- 8,000 a year, two in each guided air cylinder. They carry a tool yoke through a 20 mm stroke.
- All distances run back from the yoke's rear face.
- Yoke: a seat 14.1 across and 2 deep; an M6 screw reaches 12.3 past the seat's floor.
- Bearings: two ball bushings of 14 bore and 28 length, end to end. Their outer ends lie at 2.5 and 58.5 with the yoke in, 22.5 and 78.5 with it out. A lip seal closes each outer end and must stay on the full diameter.
- The rod is pushed into the bushings from the front.
- Worst load on one rod: 40.5 N sideways, 62 ahead of the yoke's rear face, with the yoke out.
- The rod may reach back no further than 81.

Balls run directly on this rod, so its surface must be hard, round and smooth. Hardened, ground and chromed 14 mm shafting is sold that way, and only needs cutting to length and work on its ends.

The length is 83: 2 in the yoke and 81 behind it. With the yoke out, the end stands 2.5 past the rear bushing. Its lead-in, 0.7 x 1.2, therefore stays behind the lip, and on assembly it eases the rod into the balls.

The front end is tapped M6, 15 deep, in the core that hardening leaves soft. The screw uses 12.3 of that, about two diameters.

Strength is not the limit. At the front bushing's centre, 40.5 × 98.5 = 3,990 N mm gives 15 MPa in a 14 mm section.

CAD program (FreeCAD, mm):

```python
"""Guide rod. The tapped end is at z = 0, the rod hangs below it. The yoke's rear face is at z = -2."""

import math
import FreeCAD as App
import Part
from FreeCAD import Vector

OVERALL = 93  # from the yoke's front face to the rods' rear ends
M6 = (6, 1, 5)
DRILL_POINT = 118
EDGE = 0.3  # broken edges, and the mouths of holes
YOKE_T = 12
ROD_SEAT = 2
GUIDE_D = 14  # h6
GUIDE_L = OVERALL - YOKE_T + ROD_SEAT
GUIDE_TAP, GUIDE_DRILL = 15, 18
GUIDE_LEAD = (0.7, 1.2)  # across and along: leads the rod into the balls


def revolved(*points):
    """A half section (radius, z), revolved about z."""
    corners = [Vector(x, 0, z) for x, z in points]
    section = Part.Face(Part.makePolygon(corners + corners[:1]))
    return section.revolve(Vector(0, 0, 0), Vector(0, 0, 1), 360)


def drilled(d, depth):
    """The room that a twist drill leaves below z = 0."""
    point = d / 2 / math.tan(math.radians(DRILL_POINT / 2))
    return revolved((0, 0), (d / 2, 0), (d / 2, -depth), (0, -depth - point))


def sunk(d, depth, mouth=EDGE):
    """A flat-bottomed hole below z = 0, with a chamfered mouth."""
    return revolved((0, 0), (d / 2 + mouth, 0), (d / 2, -mouth), (d / 2, -depth), (0, -depth))


def tapped(thread, depth, drill_depth):
    """A blind tapped hole below z = 0."""
    return sunk(thread[0], depth).fuse(drilled(thread[2], drill_depth)).removeSplitter()


r = GUIDE_D / 2
rod = revolved((0, 0), (r - EDGE, 0), (r, -EDGE), (r, GUIDE_LEAD[1] - GUIDE_L), (r - GUIDE_LEAD[0], -GUIDE_L), (0, -GUIDE_L))
rod = rod.cut(tapped(M6, GUIDE_TAP, GUIDE_DRILL))

result = rod
Part.show(result)
```
